Each driven wheel of a 118 kg robot slides on two upright rods with a coil spring round each. This part closes the springs' upper ends and ties the rods to the chassis.

Datum: the drive bracket's upright outer face, at the height of the chassis studs.

- Three M6 studs stand 13 mm out of that face, 60 mm apart. They are fixed in the chassis wall, and come through the bracket only when the assembled drive, bridge and all, is hung on it.
- The rods are 18 mm thick, 32 mm out from the face and 208 mm apart. Their tops are 22 mm above the studs, with M6 threads 18 mm deep.
- The springs are 25 mm across and push up with at most 135 N each.
- With the wheel hanging, the free springs stand 9 mm above the rods. Fitting must need no spring compressor.
- A motor controller begins 38 mm above the studs.
- Yearly need: 100.

One bent strip can cap both springs and reach back to the studs. I take 4 mm S235, laser cut, bent once and zinc plated.

The top is 238 mm long and reaches 46 mm out from the bracket's face, so it covers both 25 mm springs fully. Its worst section is beside the leg, 28 mm from the rod's axis. Counting only a spring's width of metal, 135 × 28 / 67 = 56 MPa, well below yield.

Assembly settles the holes. With the bridge resting on free springs 9 mm too high, a 20 mm screw still catches 7 mm of the rod's thread. The two screws then draw the bridge down, and no other tool is needed.

The leg's three stud holes are slots with 2 mm between centres. The bridge can therefore seat on the rod tops first, and the nuts clamp it afterwards.

The model, in build123d:

```python
"""Spring bridge."""

from functools import cache
from build123d import *

CLEAR = {2.5: 2.9, 3: 3.4, 4: 4.5, 5: 5.5, 6: 6.6, 8: 9}
WALL_X = 125
CASE_X = 145
CASE_T = 32
ROD_X = CASE_X + CASE_T / 2
ROD_Y = 104
BRACKET_T = 4
BRACKET_Z = (44, 254)
BRACKET_OUT = ROD_X + 14 - WALL_X
BRIDGE_W = 238
BRIDGE_LEG = 38
MODULE_STUDS = [(-60, 228), (0, 228), (60, 228)]
Z = Vector(0, 0, 1)
CUT = Mode.SUBTRACT


def bosses(d, spots, span, axis="z", mode=Mode.ADD):
    """Cylinders along an axis; a spot gives the other two coordinates in the order x, y, z."""
    mid = sum(span) / 2
    places = [{"x": Pos(mid, u, v) * Rot(0, 90, 0), "y": Pos(u, mid, v) * Rot(90, 0, 0), "z": Pos(u, v, mid)}[axis] for u, v in spots]
    with Locations(places):
        Cylinder(d / 2, abs(span[1] - span[0]), mode=mode)


def holes(d, spots, span, axis="z"):
    bosses(d, spots, span, axis, CUT)


def folded(t, *corners):
    """The section of bent sheet: one face runs through the corners, the metal lies to its left, the inside radius is t."""
    near = [Vector(c) for c in corners]
    left = [Z.cross((b - a).normalized()) for a, b in zip(near, near[1:])]
    far = [p + (m + n) * (t / (1 + m.dot(n))) for p, m, n in zip(near, left[:1] + left, left + left[-1:])]
    with BuildSketch() as section:
        Polygon(*near, *far[::-1], align=None)
        for p, q, m, n in zip(near[1:], far[1:], left, left[1:]):
            outside, inside = (p, q) if m.cross(n).Z > 0 else (q, p)
            fillet(section.vertices().sort_by_distance(outside)[0], 2 * t)
            fillet(section.vertices().sort_by_distance(inside)[0], t)
    return section.sketch


ROD_SPOTS = [(ROD_X - WALL_X, y) for y in (ROD_Y, -ROD_Y)]


@cache
def make_spring_bridge():
    """With the wheel hanging, the free springs stand 9 over the rods: its two screws are in by then, and draw it down. The studs' nuts clamp its slotted leg.

    x = 0 is the chassis wall's face, 4 behind the bracket's outer face; z = 0 is the ground, 228 below the studs."""
    high = BRACKET_Z[1]
    with BuildPart() as bridge:
        extrude(Plane.XZ * folded(BRACKET_T, (BRACKET_OUT, high), (BRACKET_T, high), (BRACKET_T, high - BRIDGE_LEG)), BRIDGE_W / 2, both=True)
        with BuildSketch(Plane.YZ):
            with Locations(MODULE_STUDS):
                SlotCenterToCenter(2, CLEAR[6], rotation=90)
        extrude(amount=2 * BRACKET_T, mode=CUT)
        holes(CLEAR[6], ROD_SPOTS, BRACKET_Z)
    return bridge.part


result = make_spring_bridge()
```
